When the wearer of our hand prosthesis bends the wrist, the palm's rear rim lifts off a metal crown behind the wrist, and a gap opens that could pinch skin. Please design something soft to keep skin out of it.

Measure from the wrist's axis. The crown is the top of a curved metal band whose inner face lies 29.1 mm behind the axis at the middle and curves round the arm at a radius of 41.8 mm. It is 18 mm wide at the top and stands 2.7 mm above the axis. At rest the rim sits on the crown; it then swings 30° forward about the axis. The palm leaves a recess 24 mm wide and 29 mm deep behind the axis for your part. Below, the band's own padding leaves a bare strip 23.2 mm wide that starts 11 mm under the axis, where you can attach.

The only load is skin pressure, with sweat and daily rubbing. Quantity: 40 a year.

A soft tongue stays on the crown while the palm's rim passes over it. It is 3 mm foam, cut flat from sheet, and its tongue and foot are set hot over a rounded form, so it needs no mould.

The tongue is curved about the wrist's axis with an outer radius of 28.5 mm, so it stays at least 0.5 mm from the back of the palm's recess through the whole swing. Its length follows from the gap. The crown's 2.7 mm height is about 5.4° at that radius, and the rim moves 30° more, 35.4° in all, so the tongue spans 36°.

The 22 mm width covers the 18 mm crown and leaves 0.6 mm each side in the padding. A straight foot, 11 mm long, fills the bare strip and is glued to the band. It is curved across to the band's 41.8 mm radius, less 0.1 mm for the glue: a flat foot, in line with the tongue, would stand 0.6 mm off the metal in the middle and run 0.9 mm into it at the edges. From the axis up to 9° above it the foam flattens into the tongue, which then keeps its 28.5 mm. So its edges stay off the band as far as the crown, and its middle is already 0.5 mm clear of the palm where the rim sits.

The part in build123d (millimetres):

```python
"""Wrist guard. A foam tongue on the crown, curved about the wrist's axis: the palm's rim passes over it, so no skin gets into the rest stop."""

from build123d import *

GLUE, PAD_T = 0.1, 3
WRIST_Z = 116
BAND_R, BAND_BACK = 41.8, 29.1  # the band's inner face: its radius, and how far it lies behind the axis
GUARD_W, GUARD_FOOT, GUARD_R, GUARD_ARC = 22, 105, 28.5, 36
FOOT_ARC, EASE_ARC = 31.4, 9  # the guard's width as an angle on the band, and the angle over which it flattens into the tongue

with BuildPart() as guard:
    # The foot, curved to the band
    with BuildSketch() as foot:
        with BuildLine():
            back, front = [CenterArc((0, BAND_R - BAND_BACK), BAND_R - GLUE - depth, -90 - FOOT_ARC / 2, FOOT_ARC) for depth in (0, PAD_T)]
            for t in (0, 1):
                Line(back @ t, front @ t)
        make_face()
    extrude(amount=GUARD_FOOT - WRIST_Z)
    # The tongue, and the foam between them
    with BuildSketch(Plane.XY.rotated((-EASE_ARC, 0, 0))) as strip:
        with Locations((0, PAD_T / 2 - GUARD_R)):
            Rectangle(GUARD_W, PAD_T)
    revolve(axis=Axis((0, 0, 0), (-1, 0, 0)), revolution_arc=GUARD_ARC - EASE_ARC)
    loft([foot.sketch, strip.sketch], ruled=True)

result = guard.part
```
